On a wood router, a guide rail and a gear rack run along the outside of the bed, below its top edge. Chips and dust fall from the table above. This piece keeps them off the last 580 mm of the near side, at the front; 120 a year.

Datum: the bed's upper outer edge, at the rear end of that length. The bed's top is flat and 150 mm wide, and the table's frame stands on it from 100 mm inward. M4 threads lie 75 mm inward, at 50, 420 and 475 mm along. Below the edge, the rail reaches 27.5 mm out and the rack 32. The moving gantry must never touch: its column passes 80 mm out, and a flange at its foot passes 40 mm out, 20 mm below the edge. Another length of the same ledge butts against the rear end.

The shield has to reach past 32 mm. A lip 40 mm long, folded up by 30°, reaches 40 x cos 30° = 34.6 mm, which leaves 2.6 mm over the rack and 45 mm to the column. As it rises, it also keeps away from the flange below.

The lip rises, so the ledge becomes a shallow gutter: dust stays on it until it is swept, instead of sliding off onto the rail. The fold also stiffens the free edge.

The flat is 93 mm wide, 7 short of the table's frame, so it drops in after the frame is welded. The blank is 579 mm long, which leaves a small gap at the joint. Three 4.5 mm holes match the threads.

DC01 sheet of 1.5 mm is enough, as it carries only dust. It is laser-cut, folded once and powder-coated.

The model, in FreeCAD:

```python
"""Near front shield.

The origin is the middle of the flat's underside, and x points to the rear: the brief's datum lies at x = 290, y = -46.5, z = 0.
"""

import math
import FreeCAD as App
import Part
from FreeCAD import Vector

BED_L = 3600
BED_TUBE = (150, 250, 4)
TABLE_REAR = -1220
SHEET = 1.5
SHIELD_W, SHIELD_LIP = 93, (30, 40)  # the lip's angle and length
BAY_L = BED_L / 2 + TABLE_REAR
BAY_SCREWS = (1270, 1640, 1695)
CLEAR = {3: 3.4, 4: 4.5, 5: 5.5, 6: 6.6, 8: 9, 10: 11}

BAY_Y = (BED_L - BAY_L) / 2
length = BAY_L
screws = [BAY_Y - y for y in BAY_SCREWS]


def section(out, up):
    """A point of the end section, measured outward and upward from the corner of the fold."""
    return Vector(-(length - 1) / 2, -SHIELD_W / 2 - out, up)


# The lip folds upward with an inside radius of SHEET, and its length runs along the underside from corner to corner.
angle, lip = math.radians(SHIELD_LIP[0]), SHIELD_LIP[1]
back = 2 * SHEET * math.tan(angle / 2)


def bend(radius, turn):
    """A point on the fold, after a turn from the flat."""
    return section(-back + radius * math.sin(turn), 2 * SHEET - radius * math.cos(turn))


under = [bend(2 * SHEET, turn) for turn in (0, angle / 2, angle)]
top = [bend(SHEET, turn) for turn in (angle, angle / 2, 0)]
tip_under = section(lip * math.cos(angle), lip * math.sin(angle))
tip_top = section(lip * math.cos(angle) - SHEET * math.sin(angle), lip * math.sin(angle) + SHEET * math.cos(angle))
rear_under = section(-SHIELD_W, 0)
rear_top = section(-SHIELD_W, SHEET)

profile = Part.Wire([
    Part.LineSegment(rear_under, under[0]).toShape(),
    Part.Arc(*under).toShape(),
    Part.LineSegment(under[2], tip_under).toShape(),
    Part.LineSegment(tip_under, tip_top).toShape(),
    Part.LineSegment(tip_top, top[0]).toShape(),
    Part.Arc(*top).toShape(),
    Part.LineSegment(top[2], rear_top).toShape(),
    Part.LineSegment(rear_top, rear_under).toShape(),
])
ledge = Part.Face(profile).extrude(Vector(length - 1, 0, 0))

for x in screws:
    ledge = ledge.cut(Part.makeCylinder(CLEAR[4] / 2, 3 * SHEET, Vector(x, (BED_TUBE[0] - SHIELD_W) / 2, -SHEET)))

result = ledge
Part.show(result)
```
